- The axle of a drone's aileron. It must come out for repairs without cutting anything.
- Datum: the outer face of the wing's last rib, y inward. That rib is 3 mm thick. Five more ribs, 6 mm thick, are centred at y 124, 248, 372, 496 and 620; the last is the end of the hinge.
- All holes are 2.05 mm, in plywood and laminate. The aileron's own ribs stand 0.5 to 1.5 mm beside the lugs, and 2 mm from the first and the last rib.
- Outside the first rib there is 2 mm of room until the wing tip is taken off. Then the way outward is free.
- Swing: 20° up, 15° down, without oil.
- Worst load at one lug: about 50 N.
- Rain, dew and dust.
- 40 a year.

One straight wire through all the ribs lines up the hinge by itself, and lets the whole aileron go when it is drawn. Since it runs dry in the rain, I take stainless steel 304, drawn to 2 mm, which leaves 0.05 mm in the holes.

The aileron's ribs stand close beside the lugs, so the wire is sheared: 50 N on 3.1 mm² is 16 MPa. Bending stresses it more: at the widest gap, 2 mm at either end, the lever is 3 mm, from the wing rib's face to the middle of the aileron's 2 mm rib, which makes some 190 MPa even if the full 50 N acts there. Both are low for drawn wire.

Below the head it is 623 mm long and ends flush with the innermost rib. The head is 4 mm across and 1.5 mm high, cold-formed from the wire itself. It stops the wire going in too far, gives pliers a grip, and fits the 2 mm of room under the tip. The other end has a 0.3 mm chamfer, so that it finds each next hole.

The part in OpenSCAD (millimetres):

```openscad
// Aileron hinge wire.
// It runs dry, and pulls out by its head once the wing's tip or the tail's panel is off.
// For the aileron, z runs inward from the head's outer face; the brief's datum, the rib's outer face, is at z = 1.5

$fn = 96;

PLY = 3;
BAYS = 5;
PITCH = 124;
HINGE_D = 2;
HINGE_HEAD = [4, 1.5];  // diameter, thickness
CHAMFER = 0.3;

// From the wing's last rib through all hinges.
hinge_wire_length = HINGE_HEAD[1] + BAYS * PITCH + PLY;

module hinge_wire() {
    r = HINGE_D / 2;
    rotate_extrude()
        polygon([
            [0, 0],
            [HINGE_HEAD[0] / 2, 0],
            [HINGE_HEAD[0] / 2, HINGE_HEAD[1]],
            [r, HINGE_HEAD[1]],
            [r, hinge_wire_length - CHAMFER],
            [r - CHAMFER, hinge_wire_length],
            [0, hinge_wire_length]
        ]);
}

hinge_wire();
```
